The outer edge of a pallet robot's side prong needs a stiffener along the floor plate. It also has to leave room for a laser scanner.

Datum: chassis centre for lengths, hall floor for heights.
- Floor plate: 15 mm thick, top at 45 mm; the stiffener stands on it and is welded to it.
- Two cross plates, 12 mm thick and centred at ±456 mm, meet its inner face, up to 110 mm high.
- The scanner passes through the stiffener's plane from 331 to 409 mm. Its lowest point is 63 mm high, and it is lowered in from above.
- A thin strip that roofs the scanner's viewing slot is fixed to the outer face, from -520 to 324 mm and 89 to 92 mm high.
- A 4 mm cable comes through at 436 mm, 52 mm high.

Load: 3 kN from the pallet deck, which reaches the floor plate through two legs at ±150 mm. Build 400 a year.

I make it an upright strip of 15 mm S355, 1,040 mm long, from 45 to 110 mm high. That reaches past both cross plates, and covers the strip that hangs on it.

Between the cross plates, 3 kN on two legs gives 1.5 kN × 300 mm = 450 N·m. On 15 × 65² / 6 = 10,600 mm³ that is 43 MPa for the sill alone.

The scanner's notch runs from 324 to 416 mm and down to 56 mm. This leaves 7 mm round the scanner, but only 11 mm of sill. There the floor plate has to help: a strip as wide as the sill and 26 mm deep sees about 112 MPa, and the real floor is far wider. The notch's lower corners have a 4 mm radius.

A 16 mm slot, open at the bottom, lets the cable through at 436 mm. Laser cutting makes both openings with the outline.

The model, in build123d:

```python
"""Sill."""

from build123d import *

PY = (0, 1, 0)
GROUND = 30
FLOOR_T = 15
FLOOR_TOP = GROUND + FLOOR_T
SILL_T = 15
SILL_TOP = 110
SILL_HALF = 520
SCANNER_GAP = 46
LEAD_D = 8
LEAD_Z = 52
SIDE_LEAD_X = 436
SCANNER = (370, 662)


def outline(*corners):
    """A sketch through corners (x, y), or (x, y, r) where the corner is rounded."""
    with BuildSketch() as s:
        Polygon(*[c[:2] for c in corners], align=None)
        for x, y, r in [c for c in corners if len(c) == 3]:
            fillet(s.vertices().sort_by_distance((x, y, 0))[0], r)
    return s.sketch


a, b = SCANNER[0] - SCANNER_GAP, SCANNER[0] + SCANNER_GAP
with BuildPart() as p:
    side = outline((-SILL_HALF, FLOOR_TOP), (SILL_HALF, FLOOR_TOP), (SILL_HALF, SILL_TOP), (b, SILL_TOP), (b, 56, 4), (a, 56, 4), (a, SILL_TOP), (-SILL_HALF, SILL_TOP))
    extrude(Plane.XZ * side, SILL_T, PY)
    with BuildSketch(Plane.XZ.offset(-SILL_T)), Locations((SIDE_LEAD_X, FLOOR_TOP)):
        SlotCenterToCenter(2 * (LEAD_Z - FLOOR_TOP), 2 * LEAD_D, rotation=90)
    extrude(amount=SILL_T, mode=Mode.SUBTRACT)

result = p.part
```
